Sheet-steel side panels on a mobile robot must come off without tools reaching their top edge. Each panel is screwed at its foot, against the underside of a shelf, and two small parts on its inner face hold the top to the rim. The rim is a tube 25.4 mm wide with a 1.6 mm wall; its outer face touches the panel's inner face, and an 8 mm hole in its underside is centred 12.7 mm from that face. The panel is lifted into place from below by about 13 mm. If someone leans on the top edge, each part takes 150 N outward. Two hundred a year, painted with the panel.

A prong that rises into the hole locks the panel's top in both level directions, yet lets go as soon as the panel is lowered. The foot screws carry the weight.

The part is one flat laser-cut profile in 4.76 mm S235, welded on edge to the panel along 48.5 mm. The prong is 5 mm wide, so its corners measure 6.9 mm across and enter the 8 mm hole with about 0.5 mm to spare. It reaches 10 mm past the rim's underside, and its tip tapers to find the hole.

The shoulders stop 1.5 mm below the rim. The panel can then seat against the shelf first, even if its height is slightly off. With 150 N acting 2.3 mm above the prong's root, the stress is 345 / 19.8 = 17 MPa. Below, the profile slopes back from 20 to 10 mm.

The part in build123d (millimetres):

```python
"""Panel hook."""

from build123d import *

HOOK = (20, 50)
HOOK_T = 4.76
PRONG = (5, 10)
RIM_TUBE = (25.4, 50.8, 1.6)
PITCH = {2.5: 0.45, 3: 0.5, 4: 0.7, 5: 0.8, 6: 1, 8: 1.25, 12: 1.75}
TAP_DRILL = {2.5: 2.05, 3: 2.5, 4: 3.3, 5: 4.2, 6: 5, 8: 6.8, 12: 10.2}


def contour(*points):
    """A closed half section as (radius, z), from (diameter, z) or (diameter, z, chamfer)."""
    plain, out = [Vector(p[0] / 2, p[1]) for p in points], []
    for k, (p, here) in enumerate(zip(points, plain)):
        beside = (plain[k - 1], plain[(k + 1) % len(plain)])
        out += [here + (other - here).normalized() * p[2] for other in beside] if len(p) > 2 else [here]
    return [(v.X, v.Y) for v in out]


def outline(points, plane=Plane.XY):
    with BuildSketch(plane) as sketch:
        with BuildLine():
            Polyline(*points, close=True)
        make_face()
    return sketch.sketch


def turn(section, mode=Mode.ADD):
    revolve(outline(section, Plane.XZ), Axis.Z, mode=mode)


def turned(section):
    with BuildPart() as part:
        turn(section)
    return part.part


def drill(*patterns):
    for h in patterns:
        steps = [(0, 0), (h.d, 0), (h.d, h.depth), (0, h.depth)]
        if h.blind and h.kind == "drill":
            steps[3] = (0, h.depth + 0.3 * h.d)
        elif h.blind:
            core, more = (TAP_DRILL[h.d], 2 * PITCH[h.d]) if h.kind == "tap" else (h.d - 0.2, 0.5)
            steps[3:] = [(core, h.depth), (core, h.depth + more), (0, h.depth + more + 0.3 * core)]
        tool = turned(contour(*steps))
        with Locations(*[Plane(p, z_dir=h.along) for p in h.at]):
            add(tool, mode=Mode.SUBTRACT)


def panel_hook_flat():
    """Its edge x = 0 is welded to a side panel, and y = 0 is the rim's underside."""
    (width, height), (prong, reach), middle, shoulder = HOOK, PRONG, RIM_TUBE[0] / 2, -1.5
    left, right = middle - prong / 2, middle + prong / 2
    return outline([(0, -height), (left, -height), (width, -width), (width, shoulder), (right, shoulder), (right, reach - 3), (right - 1, reach), (left + 1, reach), (left, reach - 3), (left, shoulder), (0, shoulder)])


flat = panel_hook_flat()
thickness = HOOK_T
holes = ()

with BuildPart() as part:
    extrude(flat, thickness)
    drill(*holes)

result = part.part
```
